A thin steel tray, which covers the cups in a spice tin, is lifted out by a grip at its centre. Design that grip.

- The tray's sheet is 0.5 mm thick, with a 10.2 mm hole. It is flat for 13 mm across, above and below.
- Taking the sheet's top face as datum, there is 18 mm of clear height above. Below, nothing may pass 1.3 mm, or the tray won't stand flat on a table.
- Two fingers lift it. Tray and spoons weigh 3 N, but a stuck tray may be pulled with 50 N.
- It mustn't turn, rattle or work loose, and must leave no crevice that is hard to wash.
- Hands are often oily, and salt and steam are always about.
- 60,000 a year.

Oily fingers need something to hook under, so the head is 24 mm across on a 13 mm stem, with its coned underside rising to about 5 mm above the sheet. The whole head is 7.5 mm high, well inside the 18 mm.

It is one solid piece of 304Cu, the heading grade of 304 stainless, cold-headed from 12.5 mm wire in two blows. At this number that wastes far less metal than turning from 24 mm bar. The head is 1.9 times the wire's diameter, and its corners are rounded by 1 mm.

The 10 mm tail passes through the hole and is peened to 12 mm across and 0.6 mm high. The sheet is clamped between stem and peened head, with no thread to loosen or hold powder. The tail ends 1.1 mm below the datum, 0.2 mm inside the limit.

At 50 N the peened head's shear is 50 / (π × 10 × 0.6) = 2.7 MPa.

The part in CadQuery (millimetres):

```python
"""Knob."""

import cadquery as cq

TRAY_T = 0.5
KNOB_D, KNOB_H, KNOB_EDGE, KNOB_CONE, KNOB_FILLET, STEM_D = 24, 7.5, 2.4, 3, 1, 13
TAIL_D = 10
PEEN_D = 12
PEEN_H = 0.6
PEEN_FILLET = 0.4


def knob_head():
    """Head and stem, standing on the stem's shoulder at z = 0."""
    under = KNOB_H - KNOB_EDGE
    half = (
        cq.Sketch()
        .polygon([
            (0, 0),
            (STEM_D / 2, 0),
            (STEM_D / 2, under - KNOB_CONE),
            (KNOB_D / 2, under),
            (KNOB_D / 2, KNOB_H),
            (0, KNOB_H),
            (0, 0),
        ])
        .vertices("not(<X or <Y)")
        .fillet(KNOB_FILLET)
    )
    return cq.Workplane("XZ").placeSketch(half).revolve(360, (0, 0, 0), (0, 1, 0))


bottom = -TRAY_T - PEEN_H
# through the tray, and peened over under it
tail = (
    cq.Sketch()
    .polygon([
        (0, 0),
        (0, bottom),
        (PEEN_D / 2, bottom),
        (PEEN_D / 2, -TRAY_T),
        (TAIL_D / 2, -TRAY_T),
        (TAIL_D / 2, 0),
        (0, 0),
    ])
    .vertices(">X and <Y")
    .fillet(PEEN_FILLET)
)
knob = knob_head().union(
    cq.Workplane("XZ").placeSketch(tail).revolve(360, (0, 0, 0), (0, 1, 0))
)

result = knob
```
